A removable lid over a drone's battery bay, taken off at every battery change. 40 a year.

Datum: middle of the fuselage's flat roof, z = 0 on the roof, mm.
- It covers an opening of 544 x 484 and rests on a foam seal squeezed to 3.5.
- Batteries and straps reach z = 97.
- Four bolt heads, 10 across, stand on the aluminium frame at (±303, ±270).
- Four hold-down screws with 10 mm collars stand at (±170, ±281). Above the collars, 20 mm knobs press on 3 mm aluminium clips with 11 mm holes, which are glued to the brim.
- A post, 8 across, at (313, 60) must prevent wrong seating.
- The four batteries, 15.4 kg together, give 260 A for 12 minutes and need cooling air. A rain hood, 284 wide, covers the -x wall from z = 18 to 98.
- On the -y wall a cover plate centred at x = -82, z = 64 takes six M4 rivet nuts, at 0 and ±100 along and ±25 up. It stands 6 off the wall, and air leaves downward behind it through two foam arches, 46 wide, at x = -32 and -132.
- Rain, sun and rotor wash.

A large, light box with one open side suits thermoforming, and a single form is affordable at 40 a year. ABS sheet of 3.2 mm draws down to about 2 mm and is painted against the sun. The walls lean 3 degrees so that the shell leaves its tool, and the top edge has a 12 mm radius.

The box is 594 x 528 mm at its foot, so its wall stands outside the opening. At 107 mm high it clears the straps by 11 mm. A brim 20 mm wide presses on the seal and takes the fixings. Its 14 mm holes drop over the four bolt heads to locate it, and a single off-centre notch for the post lets it seat one way round only.

These holes leave room for growth in the sun. ABS grows by 0.09 mm per metre and degree, aluminium by 0.023. With the black lid at 70 °C and the frame at 40 °C, both made at 20 °C, each hole, 406 mm from the middle, moves out 1.6 mm from its bolt head. At 14 mm it has 2 mm of play; at 11 mm it would have only 0.5 mm, and the lid would jam. The brim's holes for the four hold-down screws, 328 mm from the middle, move out up to 1.3 mm, and are 14 mm too. The clips' 11 mm holes would still jam on the same collars, so the clips' designer is asked to open them to 14 mm; the 20 mm knobs then still overlap them by 3 mm all round when the lid is cold, and by at least 1.7 mm when it is hot. The post's notch stays at 11 mm: it moves out 1.3 mm, and has 1.5 mm of play.

Six 30 mm holes behind the hood admit air, 4,240 mm² in all. Two 46 mm ports let it out, with 3,320 mm², but behind the cover plate each arch leaves only 46 x 6 mm, 552 mm² in all, and this sets the flow. The batteries' own mass must therefore take up most of their heat: at some 5.5 mΩ for all four in parallel, 260 A makes 370 W, which in 12 minutes warms 15.4 kg, at 1 kJ/(kg K), by 17 degrees. They stay under 60 °C if they start below 43 °C. Holes are routed after forming.

CAD program (build123d, mm):

```python
"""Canopy. z = 0 is the underside of the brim, 3.5 over the fuselage's roof."""

import functools
import math
from build123d import *

CORNERS = [(1, 1), (-1, 1), (-1, -1), (1, -1)]
POST_X, POST_Y = 303, 270
SKIN, DRAFT = 2, 3  # the draft lets the shells off their tools
CANOPY_X, CANOPY_Y, CANOPY_H, CANOPY_R, CROWN_R, BRIM = 297, 264, 107, 22, 12, 20
CLIP_X = 170
CLIP_Y = 281
CLIP_HOLE = 14  # round 10 mm collars, as the lid grows in the sun; the clips' own holes are still 11
CANOPY_KEY_AT = (313, 60)
CANOPY_KEY_NOTCH = 11
RIVNUT_HOLE = {4: 6, 5: 7}
VENTS, VENT_D, VENT_PITCH, VENT_UP = 6, 30, 44, 40  # behind the hood
HATCH_W, HATCH_H, HATCH_X, HATCH_UP, HATCH_INSET = 216, 66, -82, 61, 8
PORT_X = 50
PORT_D = 46
BRIM_PIN_HOLE = 14  # round 10 mm bolt heads, from which a hot lid moves out 1.6
UNDER = (Align.CENTER, Align.CENTER, Align.MAX)
CUT = Mode.SUBTRACT
SLOPE = math.tan(math.radians(DRAFT))


def wall(half, turn, up):
    """The drafted wall that faces `turn`, `up` over its foot: x along it, y up it, z outward."""
    face = Plane((half - up * SLOPE, 0, up), x_dir=(0, 1, 0), z_dir=(1, 0, SLOPE))
    return Rot(0, 0, turn) * face.location


@functools.cache
def dome(half_x, half_y, high, corner, crown, inset):
    """The drafted box of a formed shell, `inset` under its outer face, standing on a slab for its flange."""
    with BuildPart() as box:
        with BuildSketch():
            RectangleRounded(2 * (half_x - inset), 2 * (half_y - inset), corner - inset)
        extrude(amount=high - inset, taper=DRAFT)
        fillet(box.edges().group_by(Axis.Z)[-1], crown - inset)
        with Locations((0, 0, SKIN - inset)):
            Box(2 * half_x + 120, 2 * half_y + 120, 20, align=UNDER)
        foot = box.faces().filter_by(Plane.XY).sort_by(Axis.Z)[1].inner_wires()[0]
        fillet(foot.edges(), SKIN + inset)
    return box.part


CANOPY_FORM = (CANOPY_X, CANOPY_Y, CANOPY_H, CANOPY_R, CROWN_R)
BRIM_SIZE = (2 * (CANOPY_X + BRIM), 2 * (CANOPY_Y + BRIM), CANOPY_R)
POSTS = [(x * POST_X, y * POST_Y) for x, y in CORNERS]
HATCH_WALL = wall(CANOPY_Y, -90, HATCH_UP) * Pos(HATCH_X, 0)
HATCH_SCREWS = [(x * (HATCH_W / 2 - HATCH_INSET), y * (HATCH_H / 2 - HATCH_INSET)) for x in (-1, 0, 1) for y in (-1, 1)]
PORTS = [HATCH_WALL * Pos(side * PORT_X, 0) for side in (1, -1)]
CLIP_SCREWS = [(x * CLIP_X, y * CLIP_Y) for x, y in CORNERS]
BRIM_HOLES = [(POSTS, BRIM_PIN_HOLE), (CLIP_SCREWS, CLIP_HOLE), ([CANOPY_KEY_AT], CANOPY_KEY_NOTCH)]
CANOPY_HOLES = [
    *[(wall(CANOPY_X, 180, VENT_UP) * Pos((k - (VENTS - 1) / 2) * VENT_PITCH, 0), VENT_D) for k in range(VENTS)],
    *[(place, PORT_D) for place in PORTS], *[(HATCH_WALL * Pos(x, y), RIVNUT_HOLE[4]) for x, y in HATCH_SCREWS]]


def formed_shell(form, outline, holes):
    with BuildPart() as shell:
        add(dome(*form, 0))
        add(dome(*form, SKIN), mode=CUT)
        with BuildSketch(Plane.XY.offset(-1)):
            RectangleRounded(*outline)
        extrude(amount=form[2] + 2, mode=Mode.INTERSECT)
        add([Solid.make_cylinder(d / 2, 4 * SKIN, Plane(place).offset(-3 * SKIN)) for place, d in holes], mode=CUT)
    return shell.part


with BuildPart() as canopy:
    add(formed_shell(CANOPY_FORM, BRIM_SIZE, CANOPY_HOLES))
    for places, d in BRIM_HOLES:
        with Locations(places):
            Cylinder(d / 2, 3 * SKIN, mode=CUT)

result = canopy.part
```
